An electrical box is set down on a welding fixture over two pins, which enter holes in its back 1,100 mm apart. A round pin takes one hole; this pin takes the other, and must hold the box across the line between them while that pitch varies by ±0.5 mm. Measured from the working face, the box's back is 2 mm steel with a 12.5 mm hole and lies from 0 to +2, a copper strip with a 13 mm hole fills 0 to −5, and below it a steel plate has a 10 mm reamed hole, 18 deep, and from there a 6 mm hole right through, by which a worn pin is driven out. The 32 kg box comes down by hoist, up to 2.5 mm off, amid weld spatter. Six are needed a year.

Every box scrapes over this pin, so it is turned from O1 tool steel, relieved on the mill, hardened and ground.

A 12 mm head leaves 0.25 mm all round in the 12.5 hole. Left fully round, it would by itself accept only ±0.25 of pitch error. I cut its flanks back until two lands about 4.5 wide remain, facing across the line between the pins. Their corners then allow √(6.25² − 5.56²) − 2.26 = 0.59 mm each way. The relief starts 1 mm below the working face, so it covers the sheet's whole thickness.

The head stands 12 above that face. Its upper 6 mm tapers to 6 diameter, which catches a hole 3.2 mm off. The shank measures 10.03, a press fit, and is 16 long, so the shoulder seats on the steel before the shank reaches the bottom.

The part in OpenSCAD (millimetres):

```openscad
// Diamond pin. z = 0 is its shoulder, 5 below the working face; x runs along the line between the pins.

$fn = 96;
eps = 0.01;

LEAD_IN = 0.5;
COPPER_T = 5;
PIN_D = 12;
PIN_SHANK = 10;
PIN_SHANK_L = 16;
PIN_STANDS = 12;
PIN_CONE = 6;
PIN_LAND = 4;
PIN_PRESS = 0.03;
PIN_PROFILE = [
    [(PIN_SHANK + PIN_PRESS) / 2 - LEAD_IN, -PIN_SHANK_L],
    [(PIN_SHANK + PIN_PRESS) / 2, 3 * LEAD_IN - PIN_SHANK_L],
    [(PIN_SHANK + PIN_PRESS) / 2, 0],
    [PIN_D / 2, 0],
    [PIN_D / 2, COPPER_T + PIN_STANDS - PIN_CONE],
    [PIN_D / 4, COPPER_T + PIN_STANDS]
];

module round_pin() {
    rotate_extrude()
        polygon(concat(
            [[0, -PIN_SHANK_L]],
            PIN_PROFILE,
            [[0, COPPER_T + PIN_STANDS]]
        ));
}

// Two lands of the full diameter are left, across the line between the pins.
module diamond_outline() {
    reach = PIN_D / 2 + 1;
    polygon([
        [PIN_D * 0.4, 0],
        [PIN_LAND * 0.4, reach],
        [-PIN_LAND * 0.4, reach],
        [-PIN_D * 0.4, 0],
        [-PIN_LAND * 0.4, -reach],
        [PIN_LAND * 0.4, -reach]
    ]);
}

difference() {
    round_pin();
    translate([0, 0, COPPER_T - 1])
        linear_extrude(PIN_STANDS + 1 + eps)
            difference() {
                circle(PIN_D);
                diamond_outline();
            }
}
```
